Where a 40 mm square chassis rail passes through the wall of a battery housing, rain and spray must stay out. The wall is two thin panels, screwed on from outside and bedded in sealant. From the rail's centre, their upright seam, 1 mm wide, runs 25 mm toward the vehicle's middle, and the outer panel is notched to leave 5 mm round the rail. Something must back both the seam and the notch, flush with the frame behind the panels. The frame's lower beam ends 205 mm below the rail's centre and its upper beam begins 245 mm above. The need is 40 a year.

Seam and notch meet beside the rail, so one plate backs both and leaves no joint at the corner where they cross. It is laser-cut from 2 mm S235, which welds to the rail and the beams.

An 80 mm square collar reaches 15 mm past the notch's edge on every side. A strip 30 mm wide, centred on the seam, gives each panel about 15 mm of sealant land. It is 450 mm long and so fills the height between the beams.

The opening is 41 mm square with 3 mm corners. On a rail of exactly 40 mm, 40.3 mm would do and leave only 0.15 mm a side to weld. But cold-formed tube to EN 10219 may measure 40.5 mm, and such a plate is then 0.2 mm too tight to go on. The 41 mm opening passes the largest tube with 0.25 mm a side, and leaves 0.75 mm a side round the smallest, 39.5 mm, which a MIG weld still closes tight all round.

CAD program (CadQuery, mm):

```python
"""Seam plate. Welded tight round a chassis rail; it backs the notch and the seam of the wall's two panels.

The origin is the rail's centre, halfway through the plate; y points up and -x toward the vehicle's middle."""

import cadquery as cq

TUBE = 40
TUBE_R = 3
RAIL_X, LOWER_Z, UPPER_Z = 135, 245, 490
RAIL_IN = RAIL_X - TUBE / 2
LOWER_TOP = LOWER_Z + TUBE / 2
DECK_Z = 760
FLOOR_BEAM_H = 20
FLOOR_Z = LOWER_TOP + FLOOR_BEAM_H
HOUSE_TUBE = 25
HOUSE_POST_L = DECK_Z - HOUSE_TUBE - FLOOR_Z
PANEL_T = 2
WELD_GAP = 5
GLAND_PLATE_W = 2 * (RAIL_IN - WELD_GAP)
SEAM_PLATE_W, SEAM_COLLAR = 30, 80
RAIL_PLAY = 1  # cold-formed 40 mm tube may measure 40.5 mm

collar = cq.Workplane("XY").box(SEAM_COLLAR, SEAM_COLLAR, PANEL_T).edges("|Z").fillet(5)
strip = (
    cq.Workplane("XY")
    .box(SEAM_PLATE_W, HOUSE_POST_L, PANEL_T)
    .translate((GLAND_PLATE_W / 2 - RAIL_X, FLOOR_Z + HOUSE_POST_L / 2 - UPPER_Z, 0))
)
rail = (
    cq.Workplane("XY")
    .box(TUBE + RAIL_PLAY, TUBE + RAIL_PLAY, 2 * PANEL_T)
    .edges("|Z")
    .fillet(TUBE_R)
)

result = collar.union(strip).cut(rail)
```
